Two cameras sit back to back at the centre of a mobile robot: one reads labels on the floor, the other labels overhead. This part holds both.

Datum: top of the steel base plate, at the robot's centre; x forward.
- Cameras: 150 g each, 50 mm from mounting face to lens, two M4 screws 64 mm apart. Each has a light ring 88 mm across.
- Floor window: 120 mm square, 3 mm high, on the plate.
- Overhead: a hood that comes down to z 154.
- Upright ribs at y ±75; an electrical unit begins at x −102.
- The base plate can be tapped beside the window.
- The cameras must not shake while driving, and both must look along the robot's vertical axis.
- 300 a year.

Both lenses lie on one axis, so one flat plate between the cameras can carry the two. I bend it as a top hat from 4 mm S235, laser cut, 84 mm wide; thick sheet and short legs keep it stiff.

The top face is 88 mm above the base. The upper lens then ends at z 138, 16 mm under the hood, and the lower one at z 34, 31 mm above the window.

The legs are 124 mm apart inside, which clears the 120 mm window and the 88 mm light ring. The feet end at x ±90, 12 mm short of the electrical unit, and take four M5 screws.

The cameras are turned a quarter turn to each other. Their two pairs of M4 threads therefore form a cross, and the screws from above and below never meet in the same hole.

The part in build123d (millimetres):

```python
"""Camera bridge."""

from build123d import *

CLEAR = {3: 3.4, 4: 4.5, 5: 5.5, 6: 6.6, 8: 9}


def corners(x, y):
    return [(x, y), (-x, y), (-x, -y), (x, -y)]


BASE_Z = 24
BASE_T = 8
DECK = BASE_Z + BASE_T
BRACKET_T = 4
CAMERA_Z = 120
CAMERA_SPAN = 124
CAMERA_FEET = corners(80, 30)
CAMERA_SCREWS = [(-32, 0), (32, 0)]


def bent(line, thickness, radii):
    """The section of a bent sheet: one face follows the line, the sheet lies to its left, and each corner has an inner radius."""
    line = [Vector(p) for p in line]
    ways = [(b - a).normalized() for a, b in zip(line, line[1:])]
    lefts = [Vector(-w.Y, w.X) for w in (ways[0], *ways, ways[-1])]
    back = [p + (a + b) * (thickness / (1 + a.dot(b))) for p, a, b in zip(line, lefts, lefts[1:])]
    with BuildSketch() as section:
        Polygon(*line, *back[::-1], align=None)
        for k, radius in enumerate(radii, 1):
            inner, outer = (back[k], line[k]) if ways[k - 1].cross(ways[k]).Z > 0 else (line[k], back[k])
            fillet(section.vertices().sort_by_distance(inner)[0], radius)
            fillet(section.vertices().sort_by_distance(outer)[0], radius + thickness)
    return section.sketch


def hat(span, height, length, thickness, radius):
    """A top-hat section: span between the legs, height and length overall."""
    return bent([(-length / 2, 0), (-span / 2, 0), (-span / 2, height - thickness), (span / 2, height - thickness), (span / 2, 0), (length / 2, 0)], thickness, [radius] * 4)


CAMERA_TAPS = [*CAMERA_SCREWS, *((y, x) for x, y in CAMERA_SCREWS)]

with BuildPart() as bridge:
    with BuildSketch(Plane.XZ):
        add(hat(CAMERA_SPAN, CAMERA_Z - DECK, 180, BRACKET_T, BRACKET_T))
    extrude(amount=42, both=True)
    with Locations(*CAMERA_FEET):
        Hole(CLEAR[5] / 2)
    with Locations(*CAMERA_TAPS):
        Hole(2)

result = bridge.part
```
